Behind the brushes of a scrubbing machine sits a long grit tray that the cleaner pulls out sideways every shift. This part guides it and carries it. The tray is 800 long, 52 wide and 45 deep, in 1.5 mm sheet, with 4 mm drain holes along its centreline every 40 mm, out to 360 from the middle.

Two supports, 6 mm thick and 785 apart, each offer a ledge 58 deep with a stop at its rear. The tray's right end wall has to close against the outside of the right support. Full of wet sand the tray weighs about 5 kg, and its underside runs only 29 mm above the floor. Water and detergent drip through constantly. Build 300 a year.

With 29 mm to the floor there is no room for a deep beam, so a shallow channel under the tray does both jobs. I bend it from 2 mm stainless 304, which leaves 27 mm of ground clearance and doesn't rust in the drip.

Inside it is 54 wide, giving the tray 1 mm each side, and the walls rise 12 mm to steer it. The length of 797 ends flush with the supports' outer faces, so the tray's end wall can close there. Outside it measures 58, which fills the ledges.

Four slots of 132 × 16 mm let the water out. Twelve of the tray's nineteen holes lie over them, and the sheet left between keeps the floor in one piece. Under 50 N spread over 785 mm, with about 2,100 mm⁴ at the slots, it sags 0.8 mm.

The model, in build123d:

```python
"""Tray rail."""

import math
from build123d import *

ROLLER_L = 800
TRAY = (ROLLER_L, 52, 45)
TRAY_T = 1.5
TRAY_PLAY = 1
TRAY_RAIL_T = 2
TRAY_RAIL_H = 12


def level(z):
    return Plane.XY.offset(z)


def side(x):
    """Sketched in y and z; its normal is +x."""
    return Plane.YZ.offset(x)


def both(half):
    """An outline from its right half."""
    return list(half) + [(-u, *rest) for u, *rest in half[::-1]]


def oblong(u0, u1, v0, v1, r=0):
    return [(u0, v0, r), (u1, v0, r), (u1, v1, r), (u0, v1, r)]


def path(points, closed=False):
    """A line through corners (u, v). A third number rounds the corner, or chamfers it if it is negative."""
    spots, cuts = [Vector(p[0], p[1]) for p in points], []
    for k, (spot, point) in enumerate(zip(spots, points)):
        r = point[2] if len(point) > 2 and (closed or 0 < k < len(points) - 1) else 0
        if not r:
            cuts.append((spot, None, spot))
            continue
        back, on = (spots[k - 1] - spot).normalized(), (spots[(k + 1) % len(spots)] - spot).normalized()
        half = math.acos(back.dot(on)) / 2
        reach = r / math.tan(half) if r > 0 else -r
        crown = spot + (back + on).normalized() * (r / math.sin(half) - r) if r > 0 else None
        cuts.append((spot + back * reach, crown, spot + on * reach))
    edges = []
    for k, (start, crown, end) in enumerate(cuts):
        if (end - start).length > 1e-6:
            edges.append(Edge.make_line(start, end) if crown is None else Edge.make_three_point_arc(start, crown, end))
        following = cuts[(k + 1) % len(cuts)][0]
        if (closed or k < len(cuts) - 1) and (following - end).length > 1e-6:
            edges.append(Edge.make_line(end, following))
    return Wire(edges)


def beside(points, distance):
    """The same corners, a distance to the left, with concentric radii."""
    spots, out = [Vector(p[0], p[1]) for p in points], []
    ways = [(b - a).normalized() for a, b in zip(spots, spots[1:])]
    for k, (spot, point) in enumerate(zip(spots, points)):
        before, after = ways[max(k - 1, 0)], ways[min(k, len(ways) - 1)]
        shift = Vector(0, 0, 1).cross(before + after) * (distance / (1 + before.dot(after)))
        r = point[2] - math.copysign(1, before.cross(after).Z) * distance if len(point) > 2 else 0
        out.append((spot.X + shift.X, spot.Y + shift.Y, r))
    return out


def plate(plane, outline, thickness, mode=Mode.ADD):
    extrude(plane * Face(path(outline, True)), thickness, dir=plane.z_dir, mode=mode)


def window(plane, outline, depth):
    plate(plane, outline, depth, Mode.SUBTRACT)


def bent(plane, line, thickness, width):
    """Sheet along a middle line, from the plane to a width."""
    plate(plane, beside(line, thickness / 2) + beside(line, -thickness / 2)[::-1], width)


t, half, length = TRAY_RAIL_T, TRAY[1] / 2 + TRAY_PLAY, TRAY[0] - 2 * TRAY_T
with BuildPart() as rail:
    bent(side(-length / 2), both([(half + t / 2, TRAY_RAIL_H), (half + t / 2, -t / 2, 1.5 * t)]), t, length)
    for x in (-280, -120, 120, 280):  # the tray drains through these
        window(level(0), oblong(x - 66, x + 66, -8, 8, 8), -t)

result = rail.part
```
